A cooling plate with two motor controllers closes a window in the underside of a drone's wing. The wing's skin is too thin to hold screws, so something inside must take them. Everything is measured from the window's centre.

The window is 66 mm square with 6 mm corners. The skin with its lining is 0.7 mm thick. Outside lies the plate, 78 mm square and 2 mm thick, with four tapping screws, 2.2 x 9.5 mm, at ±34.5 mm both ways. The controllers form a block 56 x 56 mm and are lifted in and out through your part. A foam frame, 60.4 mm inside and 65.6 mm outside, lies in the window and needs a face to seal against.

Plate and controllers weigh about 0.2 kg, so 12 N at 6 g in a hard landing. The plate is taken off for service. Two per drone, 240 a year.

Screws that come out for service need real thread length, and 0.7 mm of skin has none. This ring is glued inside the skin and supplies it.

It is 78 mm square outside and 60 mm inside. That laps the skin by 6 mm on every side for the glue, and the inner 3 mm stand out over the window as the seat for the foam frame. The controllers pass with 2 mm to spare all round.

The ring itself is only 2.5 mm thick. At the four screws it rises to 8.5 mm in bosses 6 mm across, with 1.75 mm holes in which the tapping screws cut their thread. A screw reaches about 6.7 mm into its boss, and shares 12 N with three others, so the thread is sized for repeated use more than for load.

Bosses on a thin frame suit powder printing in PA12, which is tough enough for thread-cutting screws. It stays unpainted because it can't be seen.

CAD program (build123d, mm):

```python
"""Cooler ring. Takes the cooling plate's screws inside the skin"""

from build123d import *

SIDES = (1, -1)  # left, right
COOLER = 78
COOLER_WINDOW = 60
COOLER_PITCH = 69
COOLER_RING_T = 2.5
COOLER_BOSS = 8.5
CUT = Mode.SUBTRACT


def pad(x0, x1, y0, y1, z0, z1, r=0, mode=Mode.ADD, on=Plane.XY):
    """A rectangle with corners of radius r, extruded from z0 to z1."""
    with BuildSketch(on.offset(min(z0, z1))) as outline:
        with Locations(((x0 + x1) / 2, (y0 + y1) / 2)):
            RectangleRounded(abs(x1 - x0), abs(y1 - y0), r) if r else Rectangle(abs(x1 - x0), abs(y1 - y0))
    extrude(outline.sketch, abs(z1 - z0), dir=on.z_dir, mode=mode)


def rounds(places, d, z0, z1, mode=Mode.ADD, on=Plane.XY):
    """Bosses or holes of one diameter, from z0 to z1."""
    with BuildSketch(on.offset(min(z0, z1))) as circles:
        with Locations(*places):
            Circle(d / 2)
    extrude(circles.sketch, abs(z1 - z0), dir=on.z_dir, mode=mode)


def corners(x, y, about=(0, 0)):
    return [(about[0] + a * x, about[1] + b * y) for b in (-1, 1) for a in SIDES]


COOLER_SCREWS = corners(COOLER_PITCH / 2, COOLER_PITCH / 2)

with BuildPart() as part:
    pad(-COOLER / 2, COOLER / 2, -COOLER / 2, COOLER / 2, 0, COOLER_RING_T, 4)
    pad(-COOLER_WINDOW / 2, COOLER_WINDOW / 2, -COOLER_WINDOW / 2, COOLER_WINDOW / 2, 0, COOLER_RING_T, 3, CUT)
    rounds(COOLER_SCREWS, 6, 0, COOLER_BOSS)
    rounds(COOLER_SCREWS, 1.75, 0, COOLER_BOSS, CUT)

result = part.part
```
